Please design the panel that closes the sensor space under a robot's base. It must come off for service while the arm stays mounted.

From the turn axis, x right, y back: the walls it closes have outer faces at x = -139.5 and 91.5, y = -79.5 and 89.5. The front left corner is stepped in to x = -94.5, y = -35.5. M3 nuts sit in the walls' tabs at (-77.5, -70), (-12.5, -70), (11.5, -70), (72.5, -70), (82, 71.5), (-49.5, 80), (-79.5, 80), (-130, 63.5) and (-110.5, -26).

A turning hub of 59.6 mm passes through the middle. A stop pin beside it sweeps almost a full circle, out to radius 62. With the arm folded and facing front, everything that passes through lies within 30 mm of the centre line. The rear wall has a ledge from y = 65 back, 69 mm wide about x = 0. The moving link is 4 mm below the walls. Clean room; no load.

Only 4 mm separates the walls from the moving link, and a screw head must fit there too. Flat 304 sheet of 0.91 mm with an M3 button head of 1.65 mm takes 2.6 mm and leaves 1.4. Laser cutting makes the whole part, with no bends.

The centre hole is 130 mm, which clears the stop pin's sweep by 3 mm.

A closed hole would trap the panel on the hub. A slot 64 mm wide therefore runs from the hole out through the rear edge. It passes the 59.6 mm hub with 2.2 mm a side, so the panel slides out to the front once its nine screws are out. The rear wall's ledge covers the slot from y = 65 back.

The edge follows the walls' outer faces. Screw holes are 3.8 mm, to take up the tolerance of two folded walls. The slot's corners are rounded to 2 mm.

The model, in OpenSCAD:

```openscad
// Bottom panel.

$fn = 96;

NIP = 0.1;  // where two pieces only just clear
CLEAR_3 = 3.4;
THIN = 0.91;
SHEET = 1.21;
SHEET_BEND = 1.5;
HOUSING_LEFT = -141;
HOUSING_STEP_X = -95;
HOUSING_RIGHT = 92;
HOUSING_FRONT = -80;
HOUSING_STEP_Y = -36;
HOUSING_BACK = 90;

COVER_INSET = 0.5;
COVER_LEFT = HOUSING_LEFT + 3 * COVER_INSET;
COVER_STEP_X = HOUSING_STEP_X + COVER_INSET;
COVER_RIGHT = HOUSING_RIGHT - COVER_INSET;
COVER_FRONT = HOUSING_FRONT + COVER_INSET;
COVER_STEP_Y = HOUSING_STEP_Y + COVER_INSET;
COVER_BACK = HOUSING_BACK - COVER_INSET;
TAB_HOLE = 9.5;
PANEL_HOLE = 130;  // the panel slides out forward past the hub; a long tab of the rear cover closes its slot
PANEL_SLOT = 64;
SLOT_FILLET = 2;

// screws along each wall, from its first corner
FRONT_NUTS = [
    for (s = [17, 82, 106, 167]) [COVER_STEP_X + s, COVER_FRONT + TAB_HOLE],
    [COVER_RIGHT - TAB_HOLE, COVER_FRONT + 151]
];
REAR_NUTS = [
    for (s = [141, 171]) [COVER_RIGHT - s, COVER_BACK - TAB_HOLE],
    [COVER_LEFT + TAB_HOLE, COVER_BACK - 26],
    [COVER_LEFT + 29, COVER_STEP_Y + TAB_HOLE]
];

corner_r = SHEET_BEND + SHEET;

function xy(p) = [p[0], p[1]];
function toward(p, q) = (xy(q) - xy(p)) / norm(xy(q) - xy(p));

// A plan through square corners (x, y, radius).
module outline(points) {
    n = len(points);
    steps = $fn / 4;
    polygon([
        for (i = [0 : n - 1])
            let (p = points[i],
                 r = p[2],
                 u = toward(p, points[(i + n - 1) % n]),
                 v = toward(p, points[(i + 1) % n]),
                 centre = xy(p) + r * (u + v))
            for (k = [0 : steps])
                let (a = 90 * k / steps)
                centre - r * (v * cos(a) + u * sin(a))
    ]);
}

// The hub's hole and its slot, open to the back, with the corners beside the slot rounded.
module hub_opening() {
    offset(r = -SLOT_FILLET) offset(delta = SLOT_FILLET) {
        circle(d = PANEL_HOLE, $fn = 360);
        translate([-PANEL_SLOT / 2, 0])
            square([PANEL_SLOT, PANEL_HOLE]);
        // everything behind the panel's back edge
        translate([COVER_LEFT - 10, COVER_BACK])
            square([COVER_RIGHT - COVER_LEFT + 20, PANEL_HOLE - COVER_BACK]);
    }
}

module panel_plan() {
    difference() {
        outline([
            [COVER_STEP_X, COVER_FRONT, corner_r],
            [COVER_RIGHT, COVER_FRONT, corner_r],
            [COVER_RIGHT, COVER_BACK, 1],
            [COVER_LEFT, COVER_BACK, corner_r],
            [COVER_LEFT, COVER_STEP_Y, corner_r],
            [COVER_STEP_X, COVER_STEP_Y, 1]
        ]);
        hub_opening();
        for (p = concat(FRONT_NUTS, REAR_NUTS))
            translate(p) circle(r = CLEAR_3 / 2 + 2 * NIP);
    }
}

linear_extrude(height = THIN) panel_plan();
```
